A drone motor's shaft joins bell and propeller to two 4 mm bearings, and must come out by hand so that worn bearings can be changed. Taking the motor's mounting face as zero, the bearings lie at 1.5 to 5.5 and 10 to 14 mm with inner rings 5.6 mm across; under the lower one a 4 x 1 mm O-ring is to be squeezed to 0.8 mm by a 0.5 mm washer and an M2.5 x 5 screw. The bell, bored 5.00 mm, sits from 15.2 to 18.5 mm, the propeller hub, bored 5.03 mm, from there to 26 mm, and an M5 lock nut up to 32.8 mm. At 30,000 rpm it takes 11 N of thrust and 0.18 N m of bending; 1,200 a year, used outdoors.

Slim journals and a loaded M5 thread call for strong steel: 42CrMo4, turned and nickel-plated with the fits masked.

The journal is 3.99 mm, so it slides through both bearings by hand and no press force passes through the balls. It ends at 0.7 mm, where the washer stops against it and leaves the O-ring 0.8 mm.

At 14 mm a land of 5.4 mm bears on the upper inner ring only. A 3.9 mm relief beneath lets the ring reach it. The shaft is solid there, and 0.18 N m gives 180 / 5.8 = 31 MPa.

A 6.8 mm collar carries the bell, which is pressed on a 5.03 mm seat. Above it the plain 5 mm part centres the hub. The thread starts at 24 mm, inside the hub, so the nut can clamp fully. The top stands 0.9 mm out of the nut. A 2.4 mm bore, 16 mm deep, saves weight from above.

CAD program (CadQuery, mm):

```python
"""Motor shaft."""

import cadquery as cq

BREAK = 0.3
TUBE_TOP = 14
BEARING_W = 4
BEARING_ZS = (1.5, TUBE_TOP - BEARING_W)
SEAT_Z = 18.5
CEILING_Z = 15.2
M5, SHAFT_PRESS, SHAFT_TOP = 5, 5.03, 33.7
JOURNAL_D = 3.99  # slides through both standard 684 bearings by hand, so no press force passes through their balls
COLLAR_D, LAND_D, LAND_H = 6.8, 5.4, 0.3
SHAFT_BORE = 2.4
SHAFT_BORE_L = 16
M2_5, M2_5_CORE, SHAFT_THREAD_L, SHAFT_DRILL_L = 2.5, 2.05, 6, 8.5
RELIEF_D, RELIEF_W = 3.9, 0.6  # lets the upper bearing reach the shaft's land
O_RING_GAP = 0.8
SHAFT_Z = BEARING_ZS[0] - O_RING_GAP


def shaft_skin():
    """The shaft's outside as (radius, height), from the lower end up."""
    journal, land = JOURNAL_D / 2, LAND_D / 2
    return [(journal - BREAK, SHAFT_Z), (journal, SHAFT_Z + BREAK), (journal, TUBE_TOP - RELIEF_W), (RELIEF_D / 2, TUBE_TOP - RELIEF_W), (RELIEF_D / 2, TUBE_TOP),
            (land, TUBE_TOP), (land, TUBE_TOP + LAND_H), (COLLAR_D / 2, TUBE_TOP + LAND_H), (COLLAR_D / 2, CEILING_Z), (SHAFT_PRESS / 2, CEILING_Z), (SHAFT_PRESS / 2, SEAT_Z),
            (M5 / 2, SEAT_Z), (M5 / 2, SHAFT_TOP - 2 * BREAK), (M5 / 2 - 2 * BREAK, SHAFT_TOP)]


shaft = (
    cq.Workplane("XZ")
    .polyline([(0, SHAFT_Z), *shaft_skin(), (0, SHAFT_TOP)])
    .close()
    .revolve(360, (0, 0), (0, 1))
)
bore = cq.Workplane("XY", origin=(0, 0, SHAFT_TOP)).circle(SHAFT_BORE / 2).extrude(-SHAFT_BORE_L)
thread = cq.Workplane("XY", origin=(0, 0, SHAFT_Z)).circle(M2_5 / 2).extrude(SHAFT_THREAD_L)
drill = cq.Workplane("XY", origin=(0, 0, SHAFT_Z)).circle(M2_5_CORE / 2).extrude(SHAFT_DRILL_L)

result = shaft.cut(bore).cut(thread).cut(drill)
```
